The electronics of a seabed crawler sit in two sealed round housings, and one tray design should fit both; that makes four a year. Each housing is a tube of 120 mm bore between two lids whose inner floors are 342 mm apart. Each lid has a round recess, 106 mm across and 14 mm deep down to its floor. The tray is fixed to one lid only, by two M4 threads 34 mm below the axis and 18 mm to each side; the tube then slides over it and the far lid is pushed on blind. It carries a 120 × 96 mm circuit board with holes on 110 × 84 mm, up to four units of 40 × 48 mm, the tallest 42 mm, and a socket near the far end. Units and socket each have two M3 threads underneath, 30 mm apart across the tray. Together they weigh under 1 kg. The inside is dry.

Two 48 mm wide units side by side are the widest load, and they stand up to 42 mm high. With the tray's top 20 mm below the axis, their upper corners reach 54 mm from the axis and clear the 60 mm tube.

The tray is 2 mm 5052, laser cut, with a 12 mm rim bent up along each side to stiffen its 326 mm length. It is 108 mm wide, which leaves 2.9 mm to the tube at each rounded lower corner. At the fixed end a 56 mm wide tongue bends down to the lid's threads. At the far end a flat nose, 95.6 mm wide, enters the other lid's recess by 10 mm and rests there, so the tray isn't a cantilever. Its corners are cut back by 4 mm to find the recess blind. There is a 92 × 72 mm window under the board. The tray is anodised.

The part in build123d (millimetres):

```python
"""Board tray. The origin is on the lid's floor, level with the tray's top."""

import math
from build123d import *

def row(count, pitch, middle=0):
    return [middle + (k - (count - 1) / 2) * pitch for k in range(count)]


def both(*values):
    return [side * v for v in values for side in (-1, 1)]


CLEAR = {3: 3.4, 4: 4.5, 5: 5.5, 6: 6.6, 8: 9}
SHELF_T = 2
SHELF_SIZE = (326, 108)
SHELF_RIM = 12
TONGUE = (20, 56, 22)
TONGUE_SCREWS = [(y, -14) for y in both(18)]
TRAY_NOSE = (12, 95.6, 4)  # length, width and lead-in of the tray's far end, which rests in the other lid
SHELF_WINDOW = (92, 72, 8)  # under the board
BOARD_X = 88
STANDOFF_D = 4.2
BOARD_HOLES = [(x, y) for x in both(55) for y in both(42)]
MODULE_SCREWS = both(15)
MODULES = [(x, y) for x in row(2, 43, 194) for y in both(25)]
HARNESS_AT = (262, 0)
DOWN = (Align.CENTER, Align.CENTER, Align.MAX)


def face_at(origin, normal):
    return Location(Plane(origin, z_dir=normal))


def drill(places, diameter, depth):
    """Holes that run down from each place."""
    with Locations(*places):
        Cylinder(diameter / 2, depth, align=DOWN, mode=Mode.SUBTRACT)


def angle_section(plane, corner, leg_u, leg_v, thickness):
    """Section of a bent angle: the outer corner, the signed length of each leg; inside radius of one thickness."""
    (u, v), du, dv = corner, math.copysign(thickness, leg_u), math.copysign(thickness, leg_v)
    with BuildSketch(plane) as angle:
        with BuildLine():
            FilletPolyline((u + leg_u, v), (u, v), (u, v + leg_v), radius=2 * thickness)
            FilletPolyline((u + leg_u, v + dv), (u + du, v + dv), (u + du, v + leg_v), radius=thickness)
            Line((u + leg_u, v), (u + leg_u, v + dv))
            Line((u, v + leg_v), (u + du, v + leg_v))
        make_face()
    return angle.sketch


def channel_section(plane, width, base, leg, thickness, radius):
    """Section of a bent channel: outer width, the height of its outer base, the signed length of its legs."""
    half, lift = width / 2, math.copysign(thickness, leg)
    with BuildSketch(plane) as channel:
        with BuildLine():
            for u, v, r in ((half, base, radius + thickness), (half - thickness, base + lift, radius)):
                FilletPolyline((-u, base + leg), (-u, v), (u, v), (u, base + leg), radius=r)
            for side in (-1, 1):
                Line((side * half, base + leg), (side * (half - thickness), base + leg))
        make_face()
    return channel.sketch


X = (1, 0, 0)


def tray_nose():
    length, width, lead_in = TRAY_NOSE
    with BuildSketch() as nose:
        with Locations((SHELF_SIZE[0], 0)):
            Rectangle(length, width, align=(Align.MIN, Align.CENTER))
        chamfer(nose.vertices().group_by(Axis.X)[-1], lead_in)
    return nose.sketch


def tray_window():
    with BuildSketch() as window:
        with Locations((BOARD_X, 0)):
            RectangleRounded(*SHELF_WINDOW)
    return window.sketch


(length, width), (tongue_l, tongue_w, tongue_drop) = SHELF_SIZE, TONGUE
with BuildPart() as tray:
    extrude(channel_section(Plane.YZ.offset(tongue_l), width, -SHELF_T, SHELF_T + SHELF_RIM, SHELF_T, SHELF_T), amount=length - tongue_l, dir=X)
    extrude(angle_section(Plane.XZ, (0, 0), tongue_l, -tongue_drop, SHELF_T), amount=tongue_w / 2, both=True)
    extrude(tray_nose(), amount=-SHELF_T)
    extrude(tray_window(), amount=-SHELF_T, mode=Mode.SUBTRACT)
    drill([face_at((SHELF_T, y, z), X) for y, z in TONGUE_SCREWS], CLEAR[4], SHELF_T)
    drill([(BOARD_X + x, y, 0) for x, y in BOARD_HOLES], STANDOFF_D, SHELF_T)
    drill([(x, y + v, 0) for x, y in MODULES + [HARNESS_AT] for v in MODULE_SCREWS], CLEAR[3], SHELF_T)

result = tray.part
```
